- Left wall of a tracked slope mower's body; 600 a year, used outdoors.
- Datum: x runs to the tail from the middle roller, z up from the ground.
- Track beam: shelf top at z 158, x -208 to 290. Worst load 1,340 N, 90 mm outboard. Three 8 mm gussets, at x -195, 105 and 278, brace the shelf against the wall up to z 326.
- An 8 mm doubler inside backs the lift and gearbox.
- Lift pins, 12 mm: (-291, 310) and (0, 310). Actuator post, M6: (-85, 362).
- Gearbox: output at (195, 290), four M8 at x ±44, z -8 and +24 from it. Its 104 mm motor passes inward, 75 above the output.
- Hood: radius 800 from (-404, 438) to (-46, 566), five M6 screws along its edge; its rear lip needs a rest at z 553.
- Rear box: from x 327, top z 567, sloping from x 395 to (511, 474); floor z 305, rising from x 476 to (506, 325).
- Air filter: M4 on an 82.5 square at (423, 414). Charging socket: 24 mm, at (400, 503), M4 at ±23.
- Lashing hole, 15 mm: (-336, 297), through the doubler too. Tie hole, 6 mm: (26, 548).

Nearly everything on this side bolts or welds to one flat face, so I cut it from a single 3 mm S235 sheet by laser, which holds all the positions in one setting. The doubler takes the local loads of pins and gearbox, and the gussets carry the track beam's 121 N m up to it, so the plate itself can stay thin.

The lower edge runs 10 mm below the shelf's top, which leaves room to weld the shelf from both sides. Between hood and rear box the top edge is free, so I fold a 25 mm flange inward there with a 20 mm lip down. The lip is bent first, then the flange over a gooseneck punch. The lip's front end carries a small hook for the hood's rear edge.

The motor gets a 106 mm hole. Behind the filter is a 72 mm square inlet, and the M4 points are 5.4 mm holes for clinch nuts, because the closed box hides their backs. Large windows open the plate beside the lift and above the motor. Two slots at the nose let the doubler be welded from outside.

CAD program (build123d, mm):

```python
"""Left side plate, drawn flat as seen from outside: x is the brief's x, y the brief's z; z points outward from the plate's inner face."""

import math
from build123d import *

LEFT, RIGHT = SIDES = (-1, 1)
CLEAR = {3: 3.4, 4: 4.5, 5: 5.5, 6: 6.6, 8: 9, 10: 11, 12: 12.5}
CLINCH_HOLE = {4: 5.4, 5: 6.4, 6: 8.7}
PLATE_T = 3
NOSE_X = -414
NOSE_TOP = 431
CHIN_Z = 277
TOP_Z, SLOPE_X, TAIL_X, TAIL_TOP, TAIL_LOW = 567, 395, 511, 474, 325
LEG_X = (-208, 290)  # where the side plate meets the track beam
FLANGE_X, FLANGE_W, FLANGE_LIP = (-33, 320), 25, 20
SILL_Z = 338
LASHING_AT, LASHING_D = (-336, 297), 15
TIE_HOLE_AT, TIE_HOLE_D = (26, 548), 6
WELD_SLOTS, WELD_SLOT_L = [((-362, 326), 0), ((-382, 314), 90)], 21  # place and turn; the doubler is welded through them
FAN_AT = (423, 414)
FAN_PITCH = 82.5
SOCKET_AT, SOCKET_D, SOCKET_PITCH = (400, 503), 24, 46
HOOD_R = 800
HOOD_SLOPES = (33.5, 6)
HOOD_FLATS = (12, 10)
HOOD_LIP = 14
REST_GAP = 0.2
FLOOR_Z = 305
FLOOR_END = 480
DRIVE_AT = (195, 290)
MOTOR_RISE = 75
MOTOR_D = 104
GEAR_BOLTS = [(x, z) for x in (-44, 44) for z in (-8, 24)]
BEAM_TOP = 158
PIVOT_X, PIVOT_Z = (-291, 0), 310
PIN_D = 12
ACTUATOR_AT = (-85, 362)


def polar(centre, radius, lean):
    """The point at that radius, leaning so many degrees from upright toward the tail."""
    return centre[0] + radius * math.sin(math.radians(lean)), centre[1] + radius * math.cos(math.radians(lean))


def ahead(start, length, slope):
    return polar(start, length, 90 - slope)


def grid(pitch, centre=(0, 0)):
    return [(centre[0] + i * pitch[0] / 2, centre[1] + k * pitch[1] / 2) for i in (-1, 1) for k in (-1, 1)]


ARC_START = ahead((NOSE_X, NOSE_TOP), HOOD_FLATS[0], HOOD_SLOPES[0])
HOOD_CENTRE = polar(ARC_START, -HOOD_R, -HOOD_SLOPES[0])
ARC_END = polar(HOOD_CENTRE, HOOD_R, -HOOD_SLOPES[1])
HOOD_END = ahead(ARC_END, HOOD_FLATS[1], HOOD_SLOPES[1])
HOOD_LIP_END = polar(HOOD_END, -HOOD_LIP, -HOOD_SLOPES[1])
HOOD_SCREWS = [(NOSE_X + 11, 324), (NOSE_X + 11, 405), *[polar(HOOD_CENTRE, HOOD_R - 14, -a) for a in (29.7, 18.85, 8)]]
SOCKET_SCREWS = [(SOCKET_AT[0] + k * SOCKET_PITCH / 2, SOCKET_AT[1]) for k in (-1, 1)]
FAN_SCREWS = grid((FAN_PITCH, FAN_PITCH), FAN_AT)
GEAR_HOLES = [(MOTOR_D + 2, [(DRIVE_AT[0], DRIVE_AT[1] + MOTOR_RISE)]), (CLEAR[8], [(DRIVE_AT[0] + x, DRIVE_AT[1] + z) for x, z in GEAR_BOLTS])]
PIVOTS = [(x, PIVOT_Z) for x in PIVOT_X]


def folded(t, *corners, radius=None):
    """Section of a bent sheet that lies to the right of the line through the corners; the inner radius is one thickness."""
    points = [Vector(c) for c in corners]
    right = [(b - a).normalized().cross(Vector(0, 0, 1)) for a, b in zip(points, points[1:])]
    mitres = [right[0], *((m + n) / (1 + m.dot(n)) for m, n in zip(right, right[1:])), right[-1]]
    with BuildSketch() as section:
        with BuildLine():
            FilletPolyline(*(p + m * t / 2 for p, m in zip(points, mitres)), radius=(radius or t) + t / 2)
        trace(line_width=t)
    return section.sketch


def rounded(corners, radius):
    """A polygon with rounded corners; a third number at a corner is its own radius."""
    with BuildSketch() as shape:
        with BuildLine():
            Polyline(*(c[:2] for c in corners), close=True)
        make_face()
        for c in corners:
            if r := (c[2] if len(c) > 2 else radius):
                fillet(shape.vertices().sort_by_distance((*c[:2], 0))[0], r)
    return shape.sketch


def belt_line(circles):
    """The closed line round (centre, radius) circles that are listed anticlockwise; it starts where it meets the first."""
    leans = []
    for (a, ra), (b, rb) in zip(circles, circles[1:] + circles[:1]):
        leans.append(90 - math.degrees(math.atan2(b[1] - a[1], b[0] - a[0]) - math.acos((ra - rb) / math.dist(a, b))))
    edges = []
    for k, (centre, r) in enumerate(circles):
        wrap = (leans[k - 1] - leans[k]) % 360
        edges.append(Edge.make_three_point_arc(*(polar(centre, r, leans[k - 1] - wrap * f) for f in (0, 0.5, 1))))
        edges.append(Edge.make_line(polar(centre, r, leans[k]), polar(*circles[(k + 1) % len(circles)], leans[k])))
    return edges


def hull(*circles):
    return Face(Wire(belt_line(list(circles))))


def side_windows():
    with BuildSketch() as windows:
        with BuildLine():  # lift window, whose top follows the hood
            Polyline((-383, 417), (-383, 367), (-376, 367))
            RadiusArc((-376, 367), (-352, SILL_Z), 26)
            Polyline((-352, SILL_Z), (-95, SILL_Z), (-95, 486), (-103, 486))
            RadiusArc((-103, 486), (-133, 518), 30)
            RadiusArc((-133, 518), (-383, 417), -(HOOD_R - 33))
        make_face()
        with BuildLine():  # middle window, ahead of the gearbox's motor
            Line((-52, 524), (-52, 446))
            ThreePointArc((-52, 446), (22, 432), (90, 394))
            RadiusArc((90, 394), (122, 442), 110)
            Polyline((122, 442), (71, 540), (-19, 540))
            RadiusArc((-19, 540), (-42, 524), 26)
            Line((-42, 524), (-52, 524))
        make_face()
        with BuildLine():  # low window
            Polyline((-47, 403), (-47, SILL_Z), (88, SILL_Z))
            ThreePointArc((88, SILL_Z), (27, 387), (-47, 403))
        make_face()
        for corner in [(-383, 417), (-95, SILL_Z), (-95, 486), (-133, 518), (-52, 524), (-52, 446), (90, 394), (122, 442),
                       (71, 540), (-47, 403), (-47, SILL_Z), (88, SILL_Z), (-383, 367), (-352, SILL_Z)]:
            fillet(windows.vertices().sort_by_distance((*corner, 0))[0], 4)
        add(rounded([(154, 531), (164, 481), (309, 418, 20), (295, 534, 8)], 14))
    return windows.sketch


side = LEFT

bend = TOP_Z - 2 * PLATE_T
with BuildPart() as plate:
    with BuildSketch() as web:
        with BuildLine():
            Polyline((NOSE_X, CHIN_Z), (NOSE_X, NOSE_TOP), ARC_START)
            RadiusArc(ARC_START, ARC_END, HOOD_R)
            Polyline(ARC_END, HOOD_END, (HOOD_END[0], bend - 3), (FLANGE_X[0], bend - 3), (FLANGE_X[0], bend),
                     (FLANGE_X[1], bend), (FLANGE_X[1], bend - 3), (FLANGE_X[1] + 3, bend - 3), (FLANGE_X[1] + 3, TOP_Z),
                     (SLOPE_X, TOP_Z), (TAIL_X, TAIL_TOP), (TAIL_X, TAIL_LOW), (FLOOR_END, FLOOR_Z - 2), (345, FLOOR_Z - 2),
                     (LEG_X[1], BEAM_TOP - 10), (LEG_X[0], BEAM_TOP - 10), (LEG_X[0], CHIN_Z), (NOSE_X, CHIN_Z))
        make_face()
        for corner, r in [((NOSE_X, CHIN_Z), 28), ((LEG_X[0], CHIN_Z), 50), ((345, FLOOR_Z), 30), ((NOSE_X, NOSE_TOP), 3),
                          ((SLOPE_X, TOP_Z), 4), ((TAIL_X, TAIL_TOP), 4), ((TAIL_X, TAIL_LOW), 6)]:
            fillet(web.vertices().sort_by_distance((*corner, 0))[0], r)
        add(side_windows(), mode=Mode.SUBTRACT)
        for at, turn in WELD_SLOTS:
            with Locations(at):
                SlotOverall(WELD_SLOT_L, PLATE_T, rotation=turn, mode=Mode.SUBTRACT)
        holes = [(CLEAR[6], [*HOOD_SCREWS, ACTUATOR_AT]), (CLEAR[PIN_D], PIVOTS), (LASHING_D, [LASHING_AT]), (TIE_HOLE_D, [TIE_HOLE_AT]),
                 *GEAR_HOLES]
        if side == LEFT:
            holes += [(SOCKET_D + 0.5, [SOCKET_AT]), (CLINCH_HOLE[4], FAN_SCREWS + SOCKET_SCREWS)]
            with Locations(FAN_AT):  # air inlet, behind the filter
                RectangleRounded(72, 72, 12, mode=Mode.SUBTRACT)
        else:
            holes += [(5, [FAN_AT]), (CLEAR[4], FAN_SCREWS)]
            with Locations(FAN_AT), PolarLocations(0, 18):  # only in the right wall: slots for the fan there
                add(hull(((19, 0), 1.6), ((40, 0), 3.6)), mode=Mode.SUBTRACT)
        for d, places in holes:
            with Locations(*places):
                Circle(d / 2, mode=Mode.SUBTRACT)
    extrude(amount=PLATE_T)
    back = PLATE_T - FLANGE_W
    flange = folded(PLATE_T, (bend - 3, PLATE_T), (TOP_Z, PLATE_T), (TOP_Z, back), (TOP_Z - FLANGE_LIP, back))
    extrude(Plane.YZ.offset(FLANGE_X[0]) * flange, FLANGE_X[1] - FLANGE_X[0], dir=(1, 0, 0))
    with BuildSketch(Plane.XY.offset(back)):  # hook in which the hood's rear lip rests
        x, low, rest = FLANGE_X[0], TOP_Z - FLANGE_LIP, HOOD_LIP_END[1] - 2 * REST_GAP
        add(rounded([(x, low, 0), (x, rest, 0), (x - 7, rest, 0), (x - 7, rest + 5), (x - 13, rest + 5), (x - 13, low)], 2))
    extrude(amount=PLATE_T)
    if side == RIGHT:
        mirror(about=Plane.XY, mode=Mode.REPLACE)

result = plate.part
```
